We need the carrier that a 54.4 mm toy ball turns in. It also holds a fur band and a tail. Datum: ball centre, z up, axle along y.

- Hubs: two 6 mm squares, from |y| = 26.2 to 29.3, dropped in from above.
- Retainer: a flat ring at z = 3.1, whose two keepers reach in to |y| = 26.35 and close the hubs in. Its skirt spans radius 31.1 to 32.4 down to z = 0.9, with 1.8 mm notches at 81, 99, 261 and 279°. It may only shut in its right position.
- Its four catches, 4.5 mm wide at the root and 4.3 mm at the tip, stand at 68, 112, 248 and 292°. Their barbs point inward to radius 30.5 and hook upward at z = −2.8; their tips end at z = −4.7, with the outer face at radius 31.8, and may bend outward by about 1 mm, no more.
- Band: its elastic fold lies outside, between z = −3.1 and the retainer.
- Tail: a 2.2 mm cord on +x, pulled outward with 50 N. Nothing may pass x = 54.

It falls from 1 m and stays in view. 200,000 a year.

Falls and a visible place suggest clear PC, injection moulded. The bore is 58.6 mm, which leaves 2.1 mm round the ball for hair to pass.

The section is an L: a wall about 1.6 mm thick, and a 2 mm flange out to radius 34. Together with the retainer they form the band's channel. Two seats, 6.2 mm wide and open at the top, take the hubs with 0.1 mm at each side.

Four slots pass the catches through the flange. The wall above each slot, at z = −2.6, is the barb's ledge. The 1.15 mm bar outside the slot stops the catch before it bends too far. The slots open downward, so they need no slides. Four 1.2 mm ribs enter the skirt's notches and refuse a wrong position.

The eye is 3 mm thick and 9 mm wide round a 4 mm hole. At 50 N its net section sees about 3.4 MPa. It widens to 14 mm at its root to spread the pull. The ring is 2.2 mm deeper at front and back.

The part in FreeCAD (millimetres):

```python
"""Ring."""

import math
import FreeCAD as App
import Part
from FreeCAD import Vector

CORE_DRAFT = 0.6  # degrees, on ribs, bosses and bores
PLAY = 0.2  # between moulded pieces that run
LEAD_IN = 0.3
ROOT_R = 0.3  # in the inside corners of mouldings
POLE_OUTER_Z = 24.7
HUB_SQUARE = 6
HUB_Z = 23.7, POLE_OUTER_Z + PLAY, 26.2, 29.3  # a hub's levels along the axle, which is y here; its square runs from the third to the fourth
RING_INNER_R, RING_R, RING_HALF = 29.3, 34, 5.1
RING_WALL_R, FLANGE = 30.9, 2  # the wall and the channel lie under the fur
CHANNEL_HALF = RING_HALF - FLANGE
RING_FOOT_R = RING_WALL_R + 0.15  # the drafted wall, where it meets the flange
SKIRT_T = 1.3
KEY_ANGLES, KEY_W = (81, 99, 261, 279), 1.2  # ribs on the ring, in notches of the skirt, let the retainer shut only with its keepers over the hubs
SKID_DEPTH, SKID_HALF = 2.2, 16  # the ring is deeper at its front and back
TAB_X = 35.5
SEAT_W, SEAT_Y = 9.2, HUB_Z[2] + 0.15
LENGTH = 79.2
EYE_W, EYE_ROOT_W, EYE_T, EYE_D = 9, 14, 3, 4
EYE_X, EYE_Z = LENGTH - TAB_X - EYE_W / 2, -CHANNEL_HALF - EYE_T / 2
CATCH_ANGLES = (68, 112, 248, 292)
CATCH_W = 4.6  # nominal, for the slots; the catches are 0.1 narrower at the root and taper from there
CATCH_LEDGE_Z = -2.6
SLOT_W, SLOT_R = CATCH_W + 3 * PLAY, 32.85  # the bar outside each slot stops its catch before it is overbent

ORIGIN, Z_AXIS = Vector(0, 0, 0), Vector(0, 0, 1)


def polar(radius, angle):
    return radius * math.cos(math.radians(angle)), radius * math.sin(math.radians(angle))


def bearing(start, end):
    return math.degrees(math.atan2(end[1] - start[1], end[0] - start[0]))


def rounded(*corners):
    """A closed wire through (point, radius) corners."""
    bends = []
    for i, (point, radius) in enumerate(corners):
        back = (corners[i - 1][0] - point).normalize()
        ahead = (corners[(i + 1) % len(corners)][0] - point).normalize()
        half = back.getAngle(ahead) / 2
        reach = radius / math.tan(half)
        middle = point + (back + ahead).normalize() * (radius / math.sin(half) - radius)
        bends.append((point + back * reach, middle, point + ahead * reach, radius))
    edges = []
    for i, (start, middle, end, radius) in enumerate(bends):
        if radius:
            edges.append(Part.Arc(start, middle, end).toShape())
        edges.append(Part.LineSegment(end, bends[(i + 1) % len(bends)][0]).toShape())
    return Part.Wire(edges)


def turned(*points):
    """A solid of revolution about z through (radius, z) points."""
    outline = [Vector(r, 0, z) for r, z in points]
    return Part.Face(Part.makePolygon(outline + outline[:1])).revolve(ORIGIN, Z_AXIS, 360)


def pad(w, h, z, radius=0.0, at=(0, 0)):
    signs = (1, 1), (-1, 1), (-1, -1), (1, -1)
    return rounded(*[(Vector(at[0] + i * w / 2, at[1] + j * h / 2, z), radius) for i, j in signs])


def drafted(w, h, root, tip, radius=0.0, at=(0, 0), draft=CORE_DRAFT):
    """A pad at z = root, drawn out to z = tip with draft."""
    inset = abs(tip - root) * math.tan(math.radians(draft))
    end = pad(w - 2 * inset, h - 2 * inset, tip, max(radius - inset, 0), at)
    return Part.makeLoft([pad(w, h, root, radius, at), end], True, True)


def grown(size, depth, draft=CORE_DRAFT):
    """The width at the root of what is size wide at its tip."""
    return size + 2 * depth * math.tan(math.radians(draft))


def tail_eye():
    """A lug that widens toward the ring, so that the tail's pull is spread along it."""
    r, root, top, bottom = EYE_W / 2, (RING_R - FLANGE + 0.1, EYE_ROOT_W / 2), EYE_Z + EYE_T / 2, EYE_Z - EYE_T / 2
    x, y = polar(r, bearing((EYE_X, 0), root) - math.degrees(math.acos(r / math.dist((EYE_X, 0), root))))
    hole = EYE_D / 2
    start, end = Vector(EYE_X + x, y, bottom), Vector(EYE_X + x, -y, bottom)
    sides = Part.makePolygon([start, Vector(root[0], root[1], bottom), Vector(root[0], -root[1], bottom), end])
    arc = Part.Arc(end, Vector(EYE_X + r, 0, bottom), start).toShape()
    eye = Part.Face(Part.Wire(sides.Edges + [arc])).extrude(Vector(0, 0, EYE_T))
    rims = [e for e in eye.Edges if e.BoundBox.ZLength < EYE_T / 2 and e.CenterOfMass.x > root[0] + 1]
    eye = eye.makeChamfer(LEAD_IN, rims)
    bore = turned((0, top), (hole + LEAD_IN, top), (hole, top - LEAD_IN), (hole, bottom + LEAD_IN), (hole + LEAD_IN, bottom), (0, bottom))
    return eye.cut(bore.translated(Vector(EYE_X, 0, 0)))


def catch_slots():
    """Each passes one catch through the flange, and leaves the wall above it as the barb's ledge."""
    inner = RING_INNER_R - 2 * PLAY
    slot = drafted(SLOT_R - inner, SLOT_W, -RING_HALF, CATCH_LEDGE_Z, ROOT_R, ((SLOT_R + inner) / 2, 0))
    return [slot.rotated(ORIGIN, Z_AXIS, angle) for angle in CATCH_ANGLES]


low, floor, top = -RING_HALF, -CHANNEL_HALF, CHANNEL_HALF
seat_w, seat_back = grown(HUB_SQUARE + PLAY, top - floor), HUB_Z[3] + LEAD_IN

skids = turned((RING_R - FLANGE - 0.6, low + 0.5), (RING_R - FLANGE - 0.4, low - SKID_DEPTH), (RING_R - 0.6, low - SKID_DEPTH), (RING_R - 0.4, low + 0.5)).rotated(ORIGIN, Z_AXIS, 90)
profile = [Vector(-RING_R, y, z) for y, z in (
    (-SKID_HALF, low + 0.5), (-SKID_HALF / 2, low - SKID_DEPTH - 0.2), (SKID_HALF / 2, low - SKID_DEPTH - 0.2), (SKID_HALF, low + 0.5))]
skids = skids.common(Part.Face(Part.makePolygon(profile + profile[:1])).extrude(Vector(2 * RING_R, 0, 0)))

section = rounded(
    (Vector(RING_INNER_R, 0, low), 0),
    (Vector(RING_R, 0, low), 0.3),
    (Vector(RING_R, 0, floor), 0.3),
    (Vector(RING_FOOT_R, 0, floor), ROOT_R),
    (Vector(RING_WALL_R, 0, top - LEAD_IN), 0),
    (Vector(RING_WALL_R - LEAD_IN, 0, top), 0),
    (Vector(RING_INNER_R + 0.1, 0, top), 0),
)
ring = Part.Face(section).revolve(ORIGIN, Z_AXIS, 360)
key = drafted(2 * SKIRT_T, KEY_W, floor - ROOT_R, top, 0.4, (RING_WALL_R + PLAY, 0))
keys = [key.rotated(ORIGIN, Z_AXIS, angle) for angle in KEY_ANGLES]

# Two seats, open at the top, take the hubs' squares
seats, pockets = [], []
for side in (-1, 1):
    seats.append(drafted(SEAT_W, 4, low, top, 0.6, (0, side * (SEAT_Y + 2))))
    pockets.append(drafted(seat_w, 6, top, floor, at=(0, side * (seat_back - 3))))
    pockets.append(drafted(seat_w + 2 * LEAD_IN, 6, top, top - 0.6, at=(0, side * (seat_back + LEAD_IN - 3)), draft=30))
ring = ring.multiFuse([skids, tail_eye()] + keys + seats).removeSplitter()
for pocket in pockets:
    ring = ring.cut(pocket)
ring = ring.removeSplitter()

# The inside corners between the seats' sides and the ring
corners = []
for e in ring.Edges:
    at = e.CenterOfMass
    if e.BoundBox.ZLength > top - floor and abs(at.y) > SEAT_Y and abs(math.hypot(at.x, at.y) - RING_INNER_R) < 0.15:
        corners.append(e)
ring = ring.makeFillet(ROOT_R, corners)
for slot in catch_slots():
    ring = ring.cut(slot)

result = ring
Part.show(result)
```
